A power converter's two transformers and two chokes stand in a cast aluminium pot, which is then filled with resin. This part places them until the resin has cured, and stays in it.

- Datum: centre of the pot's floor. The floor is 90 mm (x) by 225 mm (y), with a 2 mm radius along its edges.
- The transformer cores stand at y ±72 mm on feet of 54 × 65 mm (x × y). They must touch the metal floor, to which they give their heat.
- Their bobbins overhang the feet in x from 10 mm above the floor.
- The chokes are wound rings, 71 mm across and 33 mm wide. They stand on edge at y ±18.5 mm with their axes along y, and may neither roll nor tip.
- The choke windings carry up to 750 V against the earthed pot and may not touch it.
- It must not feed a flame and must bear the coils' heat.
- 4,000 pots a year, one part in each.

Two kinds of coil need opposite things from the floor: the transformers must touch it, the chokes must not. One plate does both. It has windows for the cores and stays closed under the chokes, where 2.5 mm of plastic insulates the windings from the metal.

The plate is 85 × 220 mm. That leaves 2.5 mm all round, so it lies flat inside the floor's 2 mm radius and still places the coils. The windows are 55 × 66 mm, 0.5 mm a side more than the cores.

Each choke stands in a fence 7.5 mm high. The pocket is 33.4 mm wide for a 33 mm ring, which stops it from tipping. At the fence's top the ring is 43.7 mm long and the pocket 44.3 mm, so the ends stop it from rolling. The chokes are only 4 mm apart, so the two fences share their middle wall.

PBT with 30% glass stays stiff in the heat, and its V0 grade puts itself out. All features open along one direction with 1° of draft on fences and rim, so a simple two-part injection mould makes it.

The model, in CadQuery:

```python
"""Coil cradle. It fills the pot's floor, places the transformers in its windows, and holds the chokes off the metal."""

import math
import cadquery as cq

DRAFT = 1
ROOT_R = 0.8
TUB_H = 230
POT_W = 90
CORE_W = 65
CORE_D = 54
CORE_Y = 72
RING_H = 25
RING_BUILD = 4
CHOKE_Y = 18.5
CRADLE_T, FENCE_L, FENCE_H, FENCE_T = 2.5, 44, 7.5, 2


def lean(height, draft=DRAFT):
    return abs(height) * math.tan(math.radians(draft))


def block(width, length, corner, z0, z1, draft=0):
    """A block that narrows by its draft from z0 to z1."""
    less = lean(z1 - z0, draft)
    bottom = cq.Sketch().rect(width, length).vertices().fillet(corner)
    top = cq.Sketch().rect(width - 2 * less, length - 2 * less).vertices().fillet(corner - less)
    return (
        cq.Workplane("XY", origin=(0, 0, z0))
        .placeSketch(bottom, top.moved(cq.Location((0, 0, z1 - z0))))
        .loft(ruled=True)
    )


def fence(grow, draft):
    return block(FENCE_L + 2 * grow, RING_H + 2 * RING_BUILD + 0.4 + 2 * grow, 1 + grow, CRADLE_T, CRADLE_T + FENCE_H, draft)


def cradle_body():
    outer = fence(FENCE_T, DRAFT)
    return (
        block(POT_W - 5, TUB_H - 10, 4, 0, CRADLE_T, DRAFT)
        .union(outer.translate((0, -CHOKE_Y, 0)))
        .union(outer.translate((0, CHOKE_Y, 0)))
        # The edges round the foot of the fences
        .edges(cq.selectors.BoxSelector((-FENCE_L * 0.75, -CORE_Y, CRADLE_T - 0.01), (FENCE_L * 0.75, CORE_Y, CRADLE_T + 0.01)))
        .fillet(ROOT_R)
    )


pocket = fence(0, -DRAFT).faces("<Z").edges().fillet(ROOT_R)
window = block(CORE_D + 1, CORE_W + 1, 0.5, 0, CRADLE_T)

result = cradle_body()
for side in (-1, 1):
    result = result.cut(pocket.translate((0, side * CHOKE_Y, 0)))
    result = result.cut(window.translate((0, side * CORE_Y, 0)))
```
